- Holds and insulates ten signal contacts in a metal M23 connector shell.
- Datum: connector axis; z runs toward the plug, zero at the shell's shoulder.
- Shell: bore 20 mm from z = 4 to 16.8, throat 17.5 mm from z = −5.5 to 4. A keyway at +y is 2 mm wide and reaches 9.35 mm radius.
- Hood behind the shell: 20 mm bore to z = −7.5, which gives the barbs room, then a 17.5 mm way that narrows inward.
- Contacts: at 6.5 mm radius, every 36° from +y. Knurled shank 1.5 mm; a 2 mm collar bears at z = 1.5 from behind; solder tails end at z = −2.
- Plug: enters to z = 5.5, within 7.6 mm radius plus ten lobes of 2.7 mm radius centred at 6.2 mm, all 2% smaller at z = 5.5. Its middle takes an 8 mm round post with a flat at y = 2.3 and a 2.4 mm key up to y = 3.8, about 0.1 mm fuller all round at its root. Its own 4.4 mm keyed pin enters that post.
- Must hold against plugging and resist soldering heat nearby.
- 10,000 a year.

The contacts arrive already soldered to their leads, so the insert takes them from behind and then goes into the shell from the plug side. It is a cup with a 4 mm floor at the shell's step, which takes the push from the plug. The 1.45 mm holes grip the 1.5 mm shanks.

A skirt runs back to z = −7.3 and keeps tails and leads off the metal. Two tongues in it, 3 mm wide between 1.2 mm slits, carry barbs that catch behind the shell's end. The barbs stand 0.4 mm over the throat. Passing it strains a tongue by about 3 × 0.8 × 0.4/(2 × 7.3²) = 0.9%, which glass-filled PBT bears for a single fitting.

The contacts' collars reach 7.5 mm radius, so a skirt bored 15 mm at the floor would leave them no clearance. The bore is 15.2 mm there and 15.4 mm at the end, which clears them by 0.1 mm. That leaves the tongues 0.8 mm thick at the root.

A 1.8 mm key turns the insert to the shell's keyway, and the post inside turns the plug to the contacts. Moulding forms all this in one piece, with draft along the axis and two slides for the barbs.

CAD program (build123d, mm):

```python
"""Signal insert."""

from math import cos, radians, sin
from build123d import *

THREAD_D = 23
SHELL_L = 16.8
SHELL_BORE = 20
SHELL_BACK = -5.5
SHELL_THROAT = 17.5
SHELL_STEP = 4
KEY_W, KEY_R = 2, 9.35  # keyway that keeps the insert from turning
SKIRT_END, SKIRT_BORE, LATCH_Y, LATCH_SLIT, BARB = -7.3, 15.4, (-4, -1), 1.2, 0.4  # the insert's skirt and its two latches
INSERT_BACK = 1.5
INSERT_FLOOR = 5.5
THIN_PIN = (1, 2, 1.5, 0.7)
PIN_R = 6.5
EARTH_LEAD = 1.2
BOND_T = 0.5
PHASE_SEAT = INSERT_BACK - BOND_T - EARTH_LEAD


def polar(r, angle):
    return r * cos(radians(angle)), r * sin(radians(angle))


SIGNAL_PINS = {str(k + 1): polar(PIN_R, 90 - 36 * k) for k in range(10)}


def spun(outline):
    """An outline of (radius, z) turned about z."""
    with BuildPart() as part:
        with BuildSketch(Plane.XZ):
            Polygon(*outline, align=None)
        revolve(axis=Axis.Z)
    return part.part


def filled(outline):
    """The same, closed along the axis."""
    return spun([(0, outline[0][1]), *outline, (0, outline[-1][1])])


def ring(bore, d, z0, z1):
    return spun([(bore / 2, z0), (d / 2, z0), (d / 2, z1), (bore / 2, z1)])


def holes(places, d, z0, z1):
    return Part([Pos(*p) * ring(0, d, z0, z1).solid() for p in places])


def drafted(sketch, z, amount, taper):
    with BuildPart() as part:
        with BuildSketch(Plane.XY.offset(z)):
            add(sketch)
        extrude(amount=amount, taper=taper)
    return part.part


def skirt():
    """It keeps the contacts' tails from the shell; two tongues in it catch behind the shell's end."""
    r, catch, (low, high) = SHELL_THROAT / 2, SHELL_BACK - 0.2, LATCH_Y
    with BuildPart() as barbs:
        add(spun([(r - 0.5, catch), (r + BARB, catch), (r + BARB, catch - 0.2), (r - 0.5, SKIRT_END)]))
        with Locations((0, (low + high) / 2)):
            Box(THREAD_D, high - low, 2 * SHELL_L, mode=Mode.INTERSECT)
    with BuildPart() as part:
        add([filled([(r - 0.3, SHELL_STEP), (r - 0.42, SKIRT_END)]), barbs.part])
        add(filled([(SKIRT_BORE / 2 - 0.1, INSERT_BACK), (SKIRT_BORE / 2, SKIRT_END)]), mode=Mode.SUBTRACT)
        with BuildSketch(Plane.XY.offset(SKIRT_END)), Locations((0, low - LATCH_SLIT / 2), (0, high + LATCH_SLIT / 2)):
            Rectangle(THREAD_D, LATCH_SLIT)
        extrude(amount=INSERT_BACK - SKIRT_END, taper=1, mode=Mode.SUBTRACT)
    return part.part


def lining_cup(mouth, extras, cuts):
    """A cup that lines the shell; the contacts go through its floor from behind."""
    with BuildPart() as part:
        add(filled([(SHELL_BORE / 2 - 0.08, SHELL_STEP), (SHELL_BORE / 2 - 0.2, SHELL_L - 0.2)]))
        loft([Pos(0, 0, SHELL_L) * mouth, Pos(0, 0, INSERT_FLOOR) * mouth.scale(0.98, (0, 0, 0))], mode=Mode.SUBTRACT)
        add([*extras, skirt()])
        with BuildSketch(Plane.XY.offset(INSERT_BACK)):  # key
            Rectangle(KEY_W - 0.2, KEY_R - 0.1, align=(Align.CENTER, Align.MIN))
        extrude(amount=SHELL_STEP - INSERT_BACK)
        add(cuts, mode=Mode.SUBTRACT)
    return part.part


def pin_holes(places, pin, z=PHASE_SEAT):
    return holes(places, pin[2] - 0.05, z, INSERT_FLOOR + EARTH_LEAD)


with BuildSketch() as mouth:
    Circle(7.6)
    with PolarLocations(6.2, 10, 90):
        Circle(2.7)
with BuildSketch() as key:
    Circle(4)
    split(bisect_by=Plane.XZ.offset(-2.3))
    with Locations((0, 2.8)):
        Rectangle(2.4, 2)
with BuildSketch() as socket:
    Circle(2.2)
    split(bisect_by=Plane.XZ.offset(-0.8))
    with Locations((0, 1.2)):
        Rectangle(1, 1.6)
with BuildPart() as post:
    add(drafted(key.sketch, SHELL_L - 0.5, INSERT_FLOOR + 0.5 - SHELL_L, -0.5))
    add(drafted(socket.sketch, SHELL_L - 0.5, INSERT_FLOOR + 0.5 - SHELL_L, 0.5), mode=Mode.SUBTRACT)

result = lining_cup(mouth.sketch, [post.part], [pin_holes(SIGNAL_PINS.values(), THIN_PIN)])
```
